- It joins three things in an electric cylinder: the servo motor, the cage that carries the cylinder's force past the motor, and the square bearing housing beyond.
- Datum: the motor's mounting face and shaft axis.
- Motor: pilot 70 mm in diameter and 3 mm high, four M6 screws on a 90 mm circle, at the corners of its 80 mm square.
- Cage: four 10 mm rods with M8 studs, 14 mm long, on an 88 mm square, arriving from the motor's side.
- Housing: 56 mm square with 5 mm corners. Four M6 screws on a 38 mm square hold it, put in from the motor's side (heads 10 mm wide, 6 mm high).
- A coupling 40 mm in diameter turns in the middle.
- Force along the axis: 4.5 kN rated, 12.5 kN peak, push and pull.
- Outdoors; 120 a year.

Everything here must share one axis, so the piece is milled from 6061-T6 plate, 104 mm square and 26 mm thick, then anodised.

On the motor's side a 70 mm recess centres the pilot. It is 10 mm deep, because the heads of the housing's screws lie under the pilot: 3 + 6 mm, with 1 mm to spare. On the other side a pocket of 56.1 mm square, 2 mm deep, places the housing and keeps it from turning. The 42 mm bore clears the coupling by 1 mm.

M6 and M8 threads are 16 mm deep and lie outside the recess. Between recess and pocket 14 mm of metal are left.

In a 12.5 kN pull each rod takes 3.1 kN, 27 mm outside the recess's edge. On a section of 77 x 14 mm that makes about 34 MPa, so aluminium is strong enough and saves mass on a moving leg.

The part in FreeCAD (millimetres):

```python
"""Motor flange."""

import math
import FreeCAD as App
import Part
from FreeCAD import Vector

PITCH = {3: 0.5, 4: 0.7, 5: 0.8, 6: 1, 8: 1.25, 10: 1.5, 24: 3}  # ISO coarse threads
CLEAR = {3: 3.4, 4: 4.5, 5: 5.5, 6: 6.6, 8: 9, 10: 11}  # clearance holes
CORE = {3: 2.5, 4: 3.3, 5: 4.2, 6: 5, 8: 6.8, 10: 8.5, 24: 21}  # tap drills
LEAD_IN = 0.5
CAGE, CAGE_R, TIE_SQUARE = 104, 8, 88
TIE_STUD = 8
MOTOR_PILOT = 70
MOTOR_CIRCLE = 90
MOTOR_SQUARE = MOTOR_CIRCLE / math.sqrt(2)
FLANGE_T, FLANGE_RECESS, FLANGE_POCKET, FLANGE_TAP_L = 26, 10, 2, 16
BARREL = 56
BARREL_R = 5
BARREL_SQUARE = 38
BARREL_SCREW = 6
POCKET = BARREL + 0.1
CHAMBER_D = 42


def square(side):
    return [Vector(x * side / 2, y * side / 2, 0) for x, y in ((-1, -1), (1, -1), (1, 1), (-1, 1))]


def rounded_block(side, radius, height, z=0):
    """A square block centred on the z axis, with rounded upright edges."""
    block = Part.makeBox(side, side, height, Vector(-side / 2, -side / 2, z))
    return block.makeFillet(radius, [e for e in block.Edges if e.BoundBox.ZLength > height / 2])


def tapped(d, depth, position):
    """A blind thread; the tap drill goes three pitches further."""
    thread = Part.makeCylinder(d / 2, depth, position)
    drill = Part.makeCylinder(CORE[d] / 2, depth + 3 * PITCH[d], position)
    return thread.fuse(drill)


flange = rounded_block(CAGE, CAGE_R, FLANGE_T)
flange = flange.cut(Part.makeCylinder(CHAMBER_D / 2, FLANGE_T))
# locates and clocks the bearing housing
flange = flange.cut(rounded_block(POCKET, BARREL_R, FLANGE_POCKET, FLANGE_T - FLANGE_POCKET))

lead_in = Part.makeCone(MOTOR_PILOT / 2 + LEAD_IN, MOTOR_PILOT / 2, LEAD_IN)
pilot = Part.makeCylinder(MOTOR_PILOT / 2, FLANGE_RECESS - LEAD_IN, Vector(0, 0, LEAD_IN))
flange = flange.cut(lead_in.fuse(pilot))

for p in square(BARREL_SQUARE):
    flange = flange.cut(Part.makeCylinder(CLEAR[BARREL_SCREW] / 2, FLANGE_T, p))
for p in square(MOTOR_SQUARE):
    flange = flange.cut(tapped(BARREL_SCREW, FLANGE_TAP_L, p))
for p in square(TIE_SQUARE):
    flange = flange.cut(tapped(TIE_STUD, FLANGE_TAP_L, p))

result = flange.removeSplitter()
Part.show(result)
```
